On the left of a small camera gimbal, a pillar ties the base plate to the upright controller board and guards the camera's side. The camera isn't carried by it, but its coaxial lead leaves along the pitch axis and needs an opening of at least 12 mm there. From that axis (y rearward, z up), the base plate's top lies at z = −10.5 and takes an M1.6 screw at y = 15.8 and a 1 mm pin at y = 13. The board's front face lies at y = 18, with M1.6 screws at z = ±4.7 and a 1 mm pin at z = 6.9. All five are in one upright plane, and the turning camera holder comes to about 5 mm from that plane. Up to 5.5 N passes through in a knock. Mass counts; 1,500 a year.

All the fasteners lie in one plane, so a flat plate will do. I make it 2.8 mm thick, which leaves 0.6 mm beside each M1.6 thread and 3.6 mm to the camera holder. It is milled from aluminium 6061-T6 from its inner face; the threads are cut in a jig, and the arm is anodised.

Round the axis it is a ring with a 13.4 mm bore for the lead. Behind the ring a solid post from y = 13.5 to 18 holds the board's screws and pin, and a foot runs down from it to the base.

Between ring and post little load passes, so the plate is thinned. Three pockets go 1.5 mm deep and leave a 1.3 mm floor, and a V of ribs 0.9 mm wide stiffens it between 1 mm chords at top and bottom.

The model, in FreeCAD:

```python
"""Ring arm."""

import math

import FreeCAD as App
import Part
from FreeCAD import Vector

AXIS_Z = 12.5
SCREW_D = 1.6
SCREW_PITCH = 0.35
TAP_DRILL = SCREW_D - SCREW_PITCH
FOOT_THREAD, BRIDGE_THREAD, DRILL_PAST = 2.6, 2.45, 0.55
PIN_D = 1
PIN_IN = 1.7
BASE_T = 2
ARM_HALF = 8.3
BOARD_Y = 18
BRIDGE_Z, BRIDGE_PIN_Z, BRIDGE_RIGHT_X = 4.7, 6.9, 11.3
FOOT_Z = BASE_T - AXIS_Z
BLEND_R = 1.6
RING_X, RING_T, RING_BORE = -19, 2.8, 13.4
RING_FACE, RING_MID = RING_X + RING_T, RING_X + RING_T / 2
RING_WALL, CHORD, TRUSS_END = 0.9, 1, 13.5
RIB_APEX, RIB_W, RIB_SUNK, TRUSS_DEPTH, TRUSS_R = 7.3, 0.9, 0.6, 1.5, 0.55
RING_FOOT_Y = 11.8
MOTOR_FOOT_X = 12.2
MOTOR_PIN_X = 13.1
BASE_SCREWS = [(RING_MID, 15.8), (MOTOR_FOOT_X, 12.3), (MOTOR_FOOT_X, 16.3)]
BASE_PINS = [(RING_MID, 13), (MOTOR_PIN_X, 9.3)]
BRIDGE_SCREWS = [(x, z) for x in (RING_MID, BRIDGE_RIGHT_X) for z in (-BRIDGE_Z, BRIDGE_Z)]
BRIDGE_PINS = [(x, BRIDGE_PIN_Z) for x in (RING_MID, BRIDGE_RIGHT_X)]


def turned(profile):
    """A half section of (radius, height) points, revolved about Z."""
    points = [Vector(r, 0, z) for r, z in profile]
    section = Part.Face(Part.makePolygon(points + points[:1]))
    return section.revolve(Vector(0, 0, 0), Vector(0, 0, 1), 360)


def blind_thread(length):
    """A tapped hole along -Z with the drilled run-out and point below it."""
    depth, point = length + DRILL_PAST, TAP_DRILL / 2 / math.tan(math.radians(59))
    return turned([(0, 0), (SCREW_D / 2, 0), (SCREW_D / 2, -length), (TAP_DRILL / 2, -length), (TAP_DRILL / 2, -depth), (0, -depth - point)])


def pin_hole():
    """A drilled hole along -Z; the pin stops where its point begins."""
    point = PIN_D / 2 / math.tan(math.radians(59))
    return turned([(0, 0), (PIN_D / 2, 0), (PIN_D / 2, -PIN_IN), (0, -PIN_IN - point)])


def ring_arm_outline():
    def at(y, z):
        return Vector(RING_X, y, z)

    y, z = RING_FOOT_Y - BLEND_R, -ARM_HALF - BLEND_R
    mid = BLEND_R / math.sqrt(2)
    nose = Part.Arc(at(0, ARM_HALF), at(-ARM_HALF, 0), at(0, -ARM_HALF)).toShape()
    belly = Part.LineSegment(at(0, -ARM_HALF), at(y, -ARM_HALF)).toShape()
    blend = Part.Arc(at(y, -ARM_HALF), at(y + mid, z + mid), at(RING_FOOT_Y, z)).toShape()
    rest = Part.makePolygon([at(RING_FOOT_Y, z), at(RING_FOOT_Y, FOOT_Z), at(BOARD_Y, FOOT_Z), at(BOARD_Y, ARM_HALF), at(0, ARM_HALF)])
    return Part.Face(Part.Wire([nose, belly, blend] + rest.Edges))


def rounded(rounds, along_ring):
    """A face on the ring's face from corner rounds (y, z, start angle, end angle), closed by the ring wall or by a line."""
    def on_round(y, z, angle):
        a = math.radians(angle)
        return Vector(RING_FACE, y + TRUSS_R * math.cos(a), z + TRUSS_R * math.sin(a))

    arcs = [(on_round(y, z, a), on_round(y, z, (a + b) / 2), on_round(y, z, b)) for y, z, a, b in rounds]
    edges = []
    for i, (start, mid, end) in enumerate(arcs):
        edges.append(Part.Arc(start, mid, end).toShape())
        following = arcs[(i + 1) % len(arcs)][0]
        if along_ring and i == len(arcs) - 1:
            y, z = end.y + following.y, end.z + following.z
            scale = (RING_BORE / 2 + RING_WALL) / math.hypot(y, z)
            edges.append(Part.Arc(end, Vector(RING_FACE, y * scale, z * scale), following).toShape())
        else:
            edges.append(Part.LineSegment(end, following).toShape())
    return Part.Face(Part.Wire(edges))


def ring_corner():
    """The round between the upper chord and the ring wall."""
    z = ARM_HALF - CHORD - TRUSS_R
    y = math.sqrt((RING_BORE / 2 + RING_WALL + TRUSS_R) ** 2 - z ** 2)
    return y, z, 90, 180 + math.degrees(math.atan2(z, y))


def truss_field():
    """The sunk field between ring, chords and rear post."""
    y, z, start, end = ring_corner()
    rear = TRUSS_END - TRUSS_R
    return rounded([(y, -z, -end, -start), (rear, -z, -90, 0), (rear, z, 0, 90), (y, z, start, end)], True)


def truss_pockets():
    """Three pockets that leave a V of ribs."""
    half, top = RIB_W / math.sqrt(2), ARM_HALF - CHORD
    front, rear = RIB_APEX - half, RIB_APEX + half
    inset = TRUSS_R * math.sqrt(2)

    # round between the ring wall and the rib
    reach = RING_BORE / 2 + RING_WALL + TRUSS_R
    z = (math.sqrt(2 * reach ** 2 - (front - inset) ** 2) - (front - inset)) / 2
    y = front - inset + z
    upper = [
        (y, z, -180 + math.degrees(math.atan2(z, y)), -45),
        (front - inset + top - TRUSS_R, top - TRUSS_R, -45, 90),
        ring_corner(),
    ]
    lower = [(y, -z, -end, -start) for y, z, start, end in reversed(upper)]

    post = TRUSS_END - TRUSS_R
    z = post - rear - inset
    middle = [(rear + inset, 0, 135, 225), (post, -z, -135, 0), (post, z, 0, 135)]
    return [rounded(upper, True), rounded(lower, True), rounded(middle, False)]


def arm_holes(side):
    """The tapped holes and pin holes of the left (-1) or right (1) arm: for the controller from behind, for the base from below."""
    def placed(hole, position, angle):
        return hole.transformed(App.Placement(position, App.Rotation(Vector(1, 0, 0), angle)).toMatrix())

    def rear(places, hole):
        return [placed(hole, Vector(x, BOARD_Y, z), -90) for x, z in places if x * side > 0]

    def foot(places, hole):
        return [placed(hole, Vector(x, y, FOOT_Z), 180) for x, y in places if x * side > 0]

    return rear(BRIDGE_SCREWS, blind_thread(BRIDGE_THREAD)) + rear(BRIDGE_PINS, pin_hole()) + foot(BASE_SCREWS, blind_thread(FOOT_THREAD)) + foot(BASE_PINS, pin_hole())


holes = arm_holes(-1)
arm = ring_arm_outline().extrude(Vector(RING_T, 0, 0))
arm = arm.cut(Part.makeCylinder(RING_BORE / 2, RING_T, Vector(RING_X, 0, 0), Vector(1, 0, 0)))
arm = arm.cut(truss_field().extrude(Vector(-RIB_SUNK, 0, 0)))
for pocket in truss_pockets():
    arm = arm.cut(pocket.extrude(Vector(-TRUSS_DEPTH, 0, 0)))
for hole in holes:
    arm = arm.cut(hole)

result = arm.removeSplitter()
Part.show(result)
```
